- End bracket of a computer's processor card. It holds the card in its slot, shuts the slot's window and earths the socket shells. 150 a year, indoors.
- Datum: slot centreline, at the top of the card cage's shelf and on the cage's inner face. Sizes in mm: sideways (+ toward the screw), then down.
- Shelf: runs 11.4 outward, to 0.6 short of the rear panel, which rises past it; M3 thread at +9.2, 5.08 outside the face.
- Cage window: 14 wide, 9.5 to 102.5 down.
- Foot pocket on the face: 13 wide, narrowing to 10.2 at its full depth of 1.4; 114.5 to 118.5 down, entered from above.
- Sockets, their fronts 0.8 inside the cage's face: video, shell 16.3 x 7.9 upright, standing 6 out of its front, at 0/36.5, 4-40 screws 25 apart; network, mouth 10.4 x 13, at +0.4/66.5; USB, shell 5.8 x 13.2, at −2.4/86.5.
- Room: ±11 below the shelf; −8.9 to +14.3 on it.

The socket fronts leave 0.8 mm to the cage, so the bracket is 0.8 mm DC01 steel. It is laser cut, given one bend and nickel plated, which keeps the contact with the socket shells conductive.

The leg is 18.4 mm wide and overlaps the window by 2.2 mm on each side. At the foot it tapers to a 10.2 mm tongue, with 0.6 mm of play on each side in the pocket. Its corners are cut by 2 mm, so it finds the pocket from above.

The tab on the shelf runs from −6 to +11.4 mm. At the leg's full width it would begin at −9.2 and overlap the next slot's tab. A closed 3.6 mm screw hole would leave 0.4 mm of metal at the edge, so it is a notch open to the side.

The video opening, 19.5 x 10 mm, clears the shell by at least 1 mm all round. The network and USB windows are 11.4 x 13 and 5.2 x 13.2 mm. At 5.8 mm wide, the USB window would be as large as the socket's shell, and the bracket would not bear on that shell and would fail to earth it. At 5.2 mm, 0.3 mm of steel lies on each long side of the shell, and a 4.5 mm thick plug still has 0.35 mm on each side.

The part in CadQuery (millimetres):

```python
"""Processor bracket. The origin is the brief's datum, but y runs up; z runs into the case. Heights named _Z count from the case's floor."""

from math import radians, sqrt, tan
import cadquery as cq

R = 1  # inside radius of every bend
RELIEF = 1
M3_LOOSE = 3.6
SHELF_Z = 124.5
BRACKET_T, BRACKET_W, BRACKET_L, TONGUE_W, TONGUE_L, TONGUE_LEAD = 0.8, 18.4, 120, 10.2, 7.3, 2
TAB_L, TAB_SHIFT, TAB_OUT, TAB_SCREW_X, TAB_SCREW_Y = 11.4, 3.2, 2.2, 5.08, 9.2
JACK_PITCH = 25
VIDEO_Z = 88
NETWORK_Z = 58
KEYBOARD_Z = 38
NETWORK_H, KEYBOARD_H = 6.7, 3.9  # socket axis above the card
PCB_T = 1.6
CARD_OFFSET = 7.1
PORT_H = CARD_OFFSET - PCB_T / 2
USB_WINDOW = (5.2, 13.2)  # 0.6 narrower than the socket's shell, to bear on it and earth it
SIDES = (-1, 1)


def dee(width, height, radius):
    """The outline of a D-sub shell, long side upright."""
    long = (width + 2 * radius * (tan(radians(50)) - 1)) / 2
    short = long - height / tan(radians(80))
    x = height / 2
    points = [(x, -long), (x, long), (-x, short), (-x, -short), (x, -long)]
    return cq.Sketch().polygon(points).vertices().fillet(radius)


dsubs = [VIDEO_Z]
windows = [(NETWORK_H - PORT_H, NETWORK_Z, 11.4, 13), (KEYBOARD_H - PORT_H, KEYBOARD_Z, *USB_WINDOW)]
pitch = JACK_PITCH

half, neck = BRACKET_W / 2, TONGUE_L - BRACKET_L
taper = (BRACKET_W - TONGUE_W) / 2
tongue = TONGUE_W / 2

bracket = (
    cq.Workplane("XY")
    .polyline([
        (-tongue + TONGUE_LEAD, -BRACKET_L),
        (tongue - TONGUE_LEAD, -BRACKET_L),
        (tongue, -BRACKET_L + TONGUE_LEAD),
        (tongue, neck),
        (half, neck + taper),
        (half, -R),
        (TAB_SHIFT - half, -R),
        (TAB_SHIFT - half, -R - RELIEF),
        (-half, -R - RELIEF),
        (-half, neck + taper),
        (-tongue, neck),
        (-tongue, -BRACKET_L + TONGUE_LEAD),
    ])
    .close()
    .extrude(BRACKET_T)
)

for z in dsubs:
    plane = cq.Workplane("XY", origin=(0, z - SHELF_Z, 0))
    bracket = bracket.cut(plane.placeSketch(dee(pitch - 5.5, 10, 1.5)).extrude(BRACKET_T))
    bracket = bracket.cut(
        plane.pushPoints([(0, s * pitch / 2) for s in SIDES]).circle(3.1 / 2).extrude(BRACKET_T)
    )

for y, z, width, height in windows:
    bracket = bracket.cut(
        cq.Workplane("XY", origin=(y, z - SHELF_Z, 0))
        .rect(width, height)
        .extrude(BRACKET_T)
        .edges("|Z")
        .fillet(0.5)
    )

# A square bend and its leg
outer = R + BRACKET_T
flange = (
    cq.Workplane("YZ", origin=(TAB_SHIFT - half, 0, 0))
    .moveTo(-R, BRACKET_T)
    .threePointArc((-R + outer / sqrt(2), -R + outer / sqrt(2)), (BRACKET_T, -R))
    .lineTo(BRACKET_T, -TAB_L)
    .lineTo(0, -TAB_L)
    .lineTo(0, -R)
    .threePointArc((-R + R / sqrt(2), -R + R / sqrt(2)), (-R, 0))
    .close()
    .extrude(BRACKET_W - TAB_SHIFT)
)
ear = cq.Workplane("XY", origin=(half, 0, -TAB_L)).box(
    TAB_OUT, BRACKET_T, TAB_L - R - RELIEF, centered=False
)

# notch for the screw
notch = (
    cq.Workplane("XZ")
    .center(TAB_SCREW_Y + TAB_SHIFT, -TAB_SCREW_X)
    .slot2D(2 * TAB_SHIFT + M3_LOOSE, M3_LOOSE)
    .extrude(-BRACKET_T)
)

result = bracket.union(flange).union(ear).cut(notch)
```
